This is the table of a welding positioner, on which work is clamped and welded. 200 a year.

Datum: the spindle axis and the table's underside.

- The table is 300 mm across and takes M10 clamping bolts at any radius from 65 to 120 mm.
- It seats on a brass ring, 56 to 91 mm in diameter. Below that the spindle flange has four M8 threads on a 70 mm circle.
- The spindle's nose is 24.95 mm across and is cut to end flush with the working face.
- Load: 100 kg with its centre 100 mm off the face, with the table level or upright.
- 400 A of welding current passes from the work to the brass ring.
- Fixed parts stand 19.5 mm below the underside. Their M4 screws, at 76 mm radius, must be reached from above.
- Round work should be easy to centre by eye.
- Spatter, heat and grinding dust reach every surface.

Upright, the work bends the table with 981 N × 0.1 m = 98 Nm. Even a strip only as wide as the seat, 91 × 8 mm, would see about 100 MPa. So 8 mm of S355 is enough, and the plate stays light.

Three radial slots, 11 mm wide, run from 57.5 to 128.5 mm radius. A bolt can stand anywhere from 63 to 123 mm, and three directions suit round work. The M4 screws below are reached through a slot by turning the table.

A 25 mm bore centres the plate on the nose. Four countersunk M8 screws lie 1 mm below the face, clear of the work. Two shallow V-grooves, 146 and 226 mm across, help the eye to centre.

The disc is laser cut with narrow slots, then both sides are faced, because the seat must be flat to pass current. Bore, slots and grooves are milled. A 15 µm copper plating improves contact and slows rust.

The part in FreeCAD (millimetres):

```python
"""Faceplate."""

import FreeCAD as App
import Part
from FreeCAD import Vector

CLEAR = {3: 3.4, 4: 4.5, 5: 5.5, 6: 6.6, 8: 9}  # ISO 273 clearance holes
TABLE_D = 300
TABLE_T = 8
EDGE = 0.5
SLOT_W, SLOT_FROM, SLOT_TO, SLOT_COUNT = 11, 63, 123, 3  # M10 clamping bolts
RINGS, RING_DEPTH = (146, 226), 0.5
HUB_PCD, HUB_SINK, SPIGOT_D = 70, 1, 25
SUNK_HEAD = {6: (13.44, 4), 8: (17.92, 5)}  # ISO 10642: head, key

Z_AXIS = Vector(0, 0, 1)


def turned(corners):
    """A turned piece from its half section, as (radius, z), revolved about z."""
    # drawn on the -x side, so that a slot removes the seams of the rings
    points = [Vector(-r, 0, z) for r, z in corners]
    face = Part.Face(Part.makePolygon(points + points[:1]))
    return face.revolve(Vector(0, 0, 0), Z_AXIS, 360)


TABLE_PROFILE = [
    (SPIGOT_D / 2 + EDGE, 0),
    (TABLE_D / 2 - EDGE, 0),
    (TABLE_D / 2, EDGE),
    (TABLE_D / 2, TABLE_T - EDGE),
    (TABLE_D / 2 - EDGE, TABLE_T),
    (SPIGOT_D / 2, TABLE_T),
    (SPIGOT_D / 2, EDGE),
]

table = turned(TABLE_PROFILE)

for d in RINGS:  # centring rings
    groove = [(d / 2 - RING_DEPTH, TABLE_T), (d / 2, TABLE_T - RING_DEPTH), (d / 2 + RING_DEPTH, TABLE_T)]
    table = table.cut(turned(groove))

r = SLOT_W / 2
slot_wire = Part.Wire([
    Part.LineSegment(Vector(SLOT_FROM, -r, 0), Vector(SLOT_TO, -r, 0)).toShape(),
    Part.Arc(Vector(SLOT_TO, -r, 0), Vector(SLOT_TO + r, 0, 0), Vector(SLOT_TO, r, 0)).toShape(),
    Part.LineSegment(Vector(SLOT_TO, r, 0), Vector(SLOT_FROM, r, 0)).toShape(),
    Part.Arc(Vector(SLOT_FROM, r, 0), Vector(SLOT_FROM - r, 0, 0), Vector(SLOT_FROM, -r, 0)).toShape(),
])
slot = Part.Face(slot_wire).extrude(Vector(0, 0, TABLE_T))
for i in range(SLOT_COUNT):
    table = table.cut(slot.rotated(Vector(0, 0, 0), Z_AXIS, 180 + i * 360 / SLOT_COUNT))

hole_r = CLEAR[8] / 2
sink_r = SUNK_HEAD[8][0] / 2 + HUB_SINK
sink_depth = sink_r - hole_r  # 90 degree countersink
hole = Part.makeCylinder(hole_r, TABLE_T, Vector(HUB_PCD / 2, 0, 0))
sink = Part.makeCone(hole_r, sink_r, sink_depth, Vector(HUB_PCD / 2, 0, TABLE_T - sink_depth))
screw_hole = hole.fuse(sink)
for i in range(4):
    table = table.cut(screw_hole.rotated(Vector(0, 0, 0), Z_AXIS, i * 90))

result = table
Part.show(result)
```
